This plate closes the grease room of a robot's shoulder reducer and carries its motor; the shaft lies level. We need 1,200 a year.

Datum: the outer face of the reducer's flange, on its axis.
- The flange is 325 across and 25 thick. The reducer's case, 280 across with an O-ring, stands 8 proud of it.
- Behind the flange the frame has sixteen M12 threads, 23 deep, on a 304 circle, the first at 11.25°. The same screws hold the reducer.
- The motor's face must lie 38 out from the datum. It has a 114.3 pilot, 8 long with an O-ring, and four 13.5 holes on a 200 circle at 45°. It weighs 36 kg and gives up to 91 N m.

The motor's shaft carries the reducer's input gear, so both must run true. Grease is pumped in from this side through an M8 nipple, and air must get out. No grease may reach the motor screws. The hall is dusty.

The loads are small; alignment and sealing decide the shape. A round plate of 350 in cast iron is sand-cast and machined on both faces.

A 280 recess, 9 deep, fits over the reducer's case and its O-ring, and a 114.3 bore takes the motor's pilot. The rim is 33 thick, with the M12 heads sunk 13. That leaves 20 under each head, so a 65 screw passes the 25 flange and grips 20 of thread.

A raised pad of 236 brings the motor's face to 38. The back is cast hollow to a depth of 14, which leaves 24 of metal. A motor thread 20 deep needs about 26 with its drill point and would break into the grease. A ring-shaped rib behind those holes makes it 28.5, so they end blind.

Two M8 holes on a 256 circle, opposite each other outside the pad, take nipple and vent plug.

The model, in CadQuery:

```python
"""Motor plate."""

import math
import cadquery as cq

STOCK = 4
LEAD_IN = 1
EDGE_BREAK = 0.5
CLAMP_HOLE = 8  # tapped through holes, here those for nipple and vent plug
PITCH = {12: 1.75}
CLEARANCE = {12: 13.5}
COUNTERBORE = {12: 20}

MOTOR_PILOT, MOTOR_BOLT_CIRCLE = 114.3, 200
REDUCER_PILOT, REDUCER_BOLT_CIRCLE = 280, 304
MOTOR_PLATE, MOTOR_PLATE_THICK, MOTOR_PAD, MOTOR_PAD_TOP, MOTOR_PLATE_PARTING = 350, 33, 236, 38, 20
PLATE_GREASE, PLATE_THREAD = 256, 20  # the motor's screws end blind, in a rib, so that no grease passes them


def spots(count, circle, start):
    angles = [math.radians(start + 360 * k / count) for k in range(count)]
    return [(circle / 2 * math.cos(a), circle / 2 * math.sin(a)) for a in angles]


def revolved(profile):
    """A solid of revolution about Z from (diameter, z)."""
    points = [(diameter / 2, z) for diameter, z in profile]
    return cq.Workplane("XZ").polyline(points).close().revolve(360, (0, 0, 0), (0, 1, 0))


def rims(body, diameter, z):
    """The round edges of this diameter at this height."""
    return body.edges("%CIRCLE").filter(
        lambda e: abs(e.radius() - diameter / 2) < 0.01 and abs(e.Center().z - z) < 0.01
    )


def tapped_hole(size, thread):
    """Blind hole: the thread at its major diameter, the drilled end and the drill's point below it."""
    core = round(size - PITCH[size], 1)
    deep = thread + 2.5 * PITCH[size]
    return revolved([(0, -deep - 0.18 * core), (core, -deep), (core, -thread), (size, -thread), (size, 0.5), (0, 0.5)])


pad = MOTOR_PAD_TOP + STOCK
plate = revolved([
    (0, 14), (170, 14), (174, 9.5), (226, 9.5), (230, 14),
    (REDUCER_PILOT - 9, 14), (REDUCER_PILOT - 7, -STOCK),
    (MOTOR_PLATE - 1.4, -STOCK), (MOTOR_PLATE, MOTOR_PLATE_PARTING), (MOTOR_PLATE - 0.8, MOTOR_PLATE_THICK),
    (MOTOR_PAD + 1, MOTOR_PLATE_THICK), (MOTOR_PAD, pad), (0, pad),
])
plate = rims(plate, MOTOR_PLATE - 0.8, MOTOR_PLATE_THICK).chamfer(3)

# pad and underside faced
plate = plate.intersect(cq.Workplane("XY").circle(MOTOR_PLATE / 2 + 2).extrude(MOTOR_PAD_TOP))
plate = plate.faces(">Z").edges().chamfer(EDGE_BREAK)
plate = plate.faces("<Z").edges(cq.selectors.RadiusNthSelector(-1)).chamfer(EDGE_BREAK)

# pilot bores with their lead-ins
plate = plate.cut(cq.Workplane("XY").circle(REDUCER_PILOT / 2).extrude(9))
plate = plate.cut(cq.Workplane("XY").circle(MOTOR_PILOT / 2).extrude(MOTOR_PAD_TOP))
plate = rims(plate, REDUCER_PILOT, 0).chamfer(LEAD_IN)
plate = rims(plate, MOTOR_PILOT, MOTOR_PAD_TOP).chamfer(LEAD_IN)

# reducer's case screws
plate = (
    plate.copyWorkplane(cq.Workplane("XY", origin=(0, 0, MOTOR_PLATE_THICK)))
    .pushPoints(spots(16, REDUCER_BOLT_CIRCLE, 11.25))
    .cboreHole(CLEARANCE[12], COUNTERBORE[12], 13)
)
plate = rims(plate, COUNTERBORE[12], MOTOR_PLATE_THICK).chamfer(EDGE_BREAK)

# motor's screws
motor_screw = tapped_hole(12, PLATE_THREAD)
for x, y in spots(4, MOTOR_BOLT_CIRCLE, 45):
    plate = plate.cut(motor_screw.translate((x, y, MOTOR_PAD_TOP)))

# grease nipple and vent plug
plate = (
    plate.copyWorkplane(cq.Workplane("XY", origin=(0, 0, MOTOR_PAD_TOP)))
    .pushPoints(spots(2, PLATE_GREASE, 90))
    .hole(CLAMP_HOLE)
)

result = plate
```
